A conveyor's drive roller is a steel tube on a through shaft. Design the piece that joins the two at each end of the roller: two a machine, 24 a year.

Work from the plane of the shoulders, 84 mm from the roller's middle. The shaft's seat measures 20.04 mm and ends there at a 22 mm shoulder. The tube is 70 mm outside, and tapers over its last 50 mm to 69.4 mm at the end. Its end is bored to 63.00 mm for 20 mm, with a 0.8 mm lead-in, down to a shoulder of 62 mm bore in the same plane. A fixed part of the frame stands only 1 mm beyond the tube's end, so nothing may project.

The drive gives 8 N m, 10 N m at its peak, and one joint may have to carry all of it. The belt also loads each end with an estimated 300 N across the axis. The roller must run true, because belt tracking depends on it, and the joint must never work loose. It turns at up to 56 rpm in a room where water-based glue is used.

Welding would warp the roller, so I join tube and shaft with a plain disc, pressed in. It is turned from S235 and zinc-plated before pressing.

The outside is 63.05 mm, 0.05 mm over the tube's bore. The hole is 20.00 mm, 0.04 mm under the shaft. The tube's wall, only 3.2 to 3.3 mm here, yields most, so the outer fit is the gentler one. At an estimated 15 MPa it holds 0.12 × 15 × π × 63 × 17.7 × 31.5 = 199,000 N mm, or about 199 N m against 10 N m. That estimate still has to be proven by a torque test.

The disc is 20 mm long: it uses the tube's whole seat and ends flush, leaving the 1 mm gap to the frame. Both diameters have a lead-in 1.5 mm long at the inner face, so that the disc starts straight. It is then pressed home against the shoulders, which set its place without measuring.

The part in build123d (millimetres):

```python
"""Drive disc. Pressed onto the shaft and into the shell, up to a shoulder in each, which lie at z = 0."""

from build123d import *

ROLLER_SEAT = 63
ROLLER_SEAT_L = 20
ROLLER_PRESS = 0.05
SHAFT_D = 20
LEAD_IN = 0.8


def turned(*points, mode=Mode.ADD):
    """Revolves an outline of (diameter, z) about z."""
    with BuildSketch(Plane.XZ) as outline:
        Polygon(*[(d / 2, z) for d, z in points], align=None)
    revolve(outline.sketch, Axis.Z, mode=mode)


fit = ROLLER_SEAT + ROLLER_PRESS
with BuildPart() as disc:
    turned((SHAFT_D, 1.5), (SHAFT_D + 1, 0), (fit - LEAD_IN, 0), (fit, 1.5), (fit, ROLLER_SEAT_L), (SHAFT_D, ROLLER_SEAT_L))

result = disc.part
```
